Three of these go in each code lock for a key cabinet, so 300,000 a year. The dial is turned by a thumb, clicks into ten positions and sets the sleeve inside it.

Its axis lies 6.8 mm behind the lock's front face, and it has to stand out far enough to be turned. The room for it is 4.4 mm wide and 17.8 mm across, and it comes out through a window 4.3 mm wide and 14.8 mm long. A sleeve of 9.7 mm diameter runs through it, with three teeth 1.2 mm wide and 1.2 mm long that reach a 5.5 mm radius. The teeth stand 144, 72 and 144 degrees apart. They enter from the knob's side, and must fit at any of the ten positions. A spring finger with a bent corner presses on the rim with 1 to 1.6 N and should leave the dial on a digit.

It works indoors, is handled daily for years, and has light grease.

Ten notches outside and ten slots inside suit a die casting. I use zinc, parted across the middle, tumbled, and nickel plated against wear from thumbs.

At 16.6 mm diameter the dial stands 1.5 mm out of the lock's face as a crest passes, and 1.2 mm at rest, when a notch faces out between two crests. It is 4 mm wide, which leaves 0.2 mm on each side of its room and 0.15 mm on each side of the window.

Each V notch is 1.4 mm deep and takes 31 of its 36 degrees. The crests between are therefore narrow, and I estimate that a greased dial runs onto a digit from all but about 10 of the 36 degrees. The same notches give the thumb its grip.

The bore is 9.9 mm, for the 9.7 mm sleeve. Ten slots in one face, 1.4 mm wide and 1.4 mm deep, reach a 5.8 mm radius and accept the teeth at every digit. About 1.1 mm of metal is left between a slot and the notch outside it, or 1 mm at a numeral, but 0.8 mm at nought, where the tick is cut 0.3 mm into the notch's floor.

A small tick marks nought. With that alone a code can only be set by counting clicks from nought, so the numerals 1 to 9 stand in the other notches, 2 mm high, 1.2 mm wide and upright with the knob on the left. The die opens along the axis and can't form them, so they are engraved 0.1 mm deep after tumbling and before plating, and filled with black paint after it. The spring finger is 2.4 mm wide, so it rides on the metal on both sides of a numeral and spares the paint.

The part in FreeCAD (millimetres):

```python
"""Dial."""

from math import cos, radians, sin
import FreeCAD as App
import Part
from FreeCAD import Vector

RUN = 0.15
DIAL_D = 16.6
DIAL_W = 4
DIGITS, NOTCH_DEPTH, NOTCH_ARC = 10, 1.4, 31  # each digit stands in a notch; the notches almost meet
SLEEVE_D = 9.7
TOOTH_R = 5.5
TOOTH_W = 1.2
TOOTH_L = 1.2
NUMERAL_W = 1.2  # the spring finger, 2.4 wide, bridges it
NUMERAL_H = 2
STROKE = 0.3
ENGRAVED = 0.1  # toward the axis; filled with black paint after plating
NUMERALS = ["46", "01245", "01246", "1346", "01236", "012356", "046", "0123456", "012346"]  # strokes of 1 to 9

O, Z = Vector(0, 0, 0), Vector(0, 0, 1)

r, half = DIAL_D / 2, radians(NOTCH_ARC / 2)
dial = Part.makeCylinder(r, DIAL_W).rotated(O, Z, 90)  # puts the seam in a notch
dial = dial.cut(Part.makeCylinder(SLEEVE_D / 2 + 0.1, DIAL_W))

points = [
    Vector(r - NOTCH_DEPTH, 0, 0),
    Vector(r * cos(half), -r * sin(half), 0),
    Vector(2 * r, 0, 0),
    Vector(r * cos(half), r * sin(half), 0),
]
notch = Part.Face(Part.makePolygon(points + points[:1])).extrude(Vector(0, 0, DIAL_W))
for i in range(DIGITS):
    dial = dial.cut(notch.rotated(O, Z, 90 + i * 360 / DIGITS))

tick = Part.makeBox(0.6, 0.6, DIAL_W, Vector(-0.3, NOTCH_DEPTH - r - 0.3, 0))  # tick at nought
dial = dial.cut(tick)

# numerals, upright when the slots' face is on the left; strokes 0 to 2 lie, from the top down, and 3 to 6 stand
w, h = (NUMERAL_W - STROKE) / 2, (NUMERAL_H - STROKE) / 2
strokes = [(0, y, NUMERAL_W, STROKE) for y in (h, 0, -h)]
strokes += [(x, y, STROKE, h + STROKE) for y in (h / 2, -h / 2) for x in (-w, w)]
sunk = notch.translated(Vector(-ENGRAVED, 0, 0))  # gives the strokes a floor that follows the notch
for digit, picks in enumerate(NUMERALS, 1):
    boxes = []
    for pick in picks:
        x, y, width, height = strokes[int(pick)]
        corner = Vector(r - NOTCH_DEPTH - 1.5, -y - height / 2, DIAL_W / 2 + x - width / 2)
        boxes.append(Part.makeBox(3, height, width, corner))
    numeral = boxes[0].multiFuse(boxes[1:]).removeSplitter()
    dial = dial.cut(numeral.common(sunk).rotated(O, Z, digit * 360 / DIGITS - 90))

# tooth slots, open to the bore
slot = Part.makeBox(2, TOOTH_W + 0.2, TOOTH_L + 0.2, Vector(TOOTH_R + 2 * RUN - 2, -(TOOTH_W + 0.2) / 2, 0))
for i in range(DIGITS):
    dial = dial.cut(slot.rotated(O, Z, 90 + i * 360 / DIGITS))

result = dial.removeSplitter()
Part.show(result)
```
